Operators reach over the front of an oil tank's sliding door, whose bare sheet edge needs a stiff, blunt finish. Take as datum the middle of the front sheet's outer face, at its top edge. The sheet is 3 mm steel and 1182 mm wide outside, and its corners turn back at a 6 mm radius into the door's sides. A bar lies on each side: its outer face is 592 mm from the middle, its front end 9 mm behind the datum and its top 16 mm above it. Oil stays below the sheet's edge, but splashes. The rim may rise at most 25 mm, so that moulds slide in over the lowered door. Fifty are needed a year.

This is a straight edge bar that stays above the oil, so I saw it from S235 flat bar, 16 x 10 mm and 1184 mm long. It needs no machining, only a grinder on its edges.

The 16 mm height brings it level with the side bars and stays inside the 25 mm limit. In depth it runs from 1 mm in front of the sheet to 9 mm behind, where the side bars butt against it. The sheet's cut edge is thus covered on both sides.

Against bending outwards, the bar has 16 x 10³ / 12 = 1330 mm⁴, or about 1300 with its top edges rounded. A strip of the sheet of the same height has about 37. The ends run out to the side bars' outer faces and cover the sheet's rounded corners. Left square, the bar's two front corners would stand about 4 mm proud of the sheet's rounded ones, where operators reach over. These upright corners are therefore rounded to 6 mm, which still covers the sheet, and the exposed top edges to 2 mm, with all other edges deburred. At the back the rounding stops at the side bars, which are 10 mm wide. I ask their designer for the same 2 mm on their top edges, or a sharp step would be left at each joint. At the two inside corners, where their rounding then meets mine, a tip of this bar still stands up to 2 mm high, and is ground round after welding, before the door is coated.

Short stitch welds are enough to hold it, and they distort the long bar less than a full seam. It is powder-coated with the door. No oil stands here, but splashes would weep out between the stitches, so after coating a bead of oil-proof sealant closes the joint along the inside.

CAD program (OpenSCAD, mm):

```openscad
// Front rim. x runs along the bar, y to the back and z up, with z = 0 at the bar's top.
// The datum, on the sheet's outer face at its top edge, lies at (0, 80, -16).

$fn = 96;

TANK_HALF = 567;
TANK_Y = [104, 885];
TIER_STEP = 12;
RIM_H = 16;
UPPER_HALF = TANK_HALF + 2 * TIER_STEP;
UPPER_Y = TANK_Y[0] - 2 * TIER_STEP;
CORNER_R = 6; // upright front corners
EDGE_R = 2; // exposed top edges
SIDE_BAR = 10; // width of the side bars, which butt against the back

function about(half, middle = 0) = [middle - half, middle + half];

function extent(span) = span[1] - span[0];

module block(x, y, z) {
    translate([x[0], y[0], z[0]])
        cube([extent(x), extent(y), extent(z)]);
}

// A round post with its top edge rounded; the bar is stretched between four.
module post(at, z) {
    translate([at[0], at[1], z[0]])
        rotate_extrude()
            hull() {
                square([CORNER_R, extent(z) - EDGE_R]);
                square([CORNER_R - EDGE_R, extent(z)]);
                translate([CORNER_R - EDGE_R, extent(z) - EDGE_R])
                    circle(EDGE_R);
            }
}

x = about(UPPER_HALF + 1);
y = [UPPER_Y - 1, UPPER_Y + 9];
z = [-RIM_H, 0];
between = about(x[1] - SIDE_BAR);

difference() {
    hull() {
        post([x[0] + CORNER_R, y[0] + CORNER_R], z);
        post([x[1] - CORNER_R, y[0] + CORNER_R], z);
        post([x[0] + CORNER_R, y[1] + CORNER_R], z);
        post([x[1] - CORNER_R, y[1] + CORNER_R], z);
    }
    // flat back, with square ends against the side bars
    block(about(x[1] + 1), [y[1], y[1] + 3 * CORNER_R], [z[0] - 1, z[1] + 1]);
    // top edge of the back, between the side bars
    difference() {
        block(between, [y[1] - EDGE_R, y[1] + 1], [z[1] - EDGE_R, z[1] + 1]);
        translate([between[0] - 1, y[1] - EDGE_R, z[1] - EDGE_R])
            rotate([0, 90, 0])
                cylinder(r = EDGE_R, h = extent(between) + 2);
    }
}
```
